Coolant and grinding dust must stay outside a gripper where its jaws come out, and grease must stay in.

The jaw is a ground steel bar, 33 square with R11 corners, and slides 12 mm in and out. Take its axis as datum, and lengths from the inner wall of the housing's groove. The groove is 4 long and 39 square with R14 corners. Outside it, the housing's opening leaves a gap of 0.8 round the jaw for about 2 mm, up to the end face; nothing may stick out of that face.

Behind the seal there is normally free air, sometimes sealing air of up to 0.5 bar. Temperature is 5 to 40 °C. Drag should be near 10 N, since it is lost from the grip. The groove is closed, so the seal has to be folded in by hand. There are two per gripper, 1,600 a year.

A rounded square path with two jobs, sealing in and wiping out, isn't in any O-ring list. The volume carries a simple compression mould, and nitrile stands oil and coolant and folds into the closed groove.

The body is 3.8 long in the 4 mm groove. On the inner side a channel 1.4 deep splits it into two legs. The inner lip overlaps the jaw by 0.3 and the outer one the groove's floor by 0.2. Thin legs bend rather than crush, which keeps drag low, and sealing air spreads them tighter.

A wiper runs out through the 0.8 gap to 5.2 over all and presses 0.2 on the jaw. It meets the dirt first and stays inside the end face.

The mould parts at the back face and at the wiper's end, so no flash lies on the two sealing lips. Drag of 10 N is an estimate to be measured.

The part in OpenSCAD (millimetres):

```openscad
// Jaw seal. The axis is Z, with the wiper on top.

$fn = 96;

JAW_W = 33;
JAW_R = 11;
MOUTH_GAP = 0.8;
JAW_SEAL_W = 3.8;  // body
JAW_SEAL_L = 5.2;  // over the wiper
JAW_SEAL_SECTION = [
    [0, 0], [-0.3, 0.6], [0.3, 2.4], [-0.2, JAW_SEAL_L], [0.6, JAW_SEAL_L],
    [MOUTH_GAP, JAW_SEAL_W], [2.8, JAW_SEAL_W], [3.2, 0.6], [3, 0],
    [2.1, 0], [1.8, 1.4], [1.2, 1.4], [0.9, 0]
];  // out from the jaw, along it

corner = JAW_W / 2 - JAW_R;  // centre of a corner's arc, in X and Y

// Across the ring, measured from the centre of a corner: X outward, Y up.
module section() {
    translate([JAW_R, 0])
        polygon(JAW_SEAL_SECTION);
}

// One corner and the straight side that leads to it.
module quarter() {
    translate([corner, corner, 0]) {
        rotate_extrude(angle = 90)
            section();
        rotate([90, 0, 0])
            linear_extrude(height = 2 * corner)
                section();
    }
}

module seal() {
    union() {
        for (a = [0, 90, 180, 270])
            rotate([0, 0, a])
                quarter();
    }
}

seal();
```
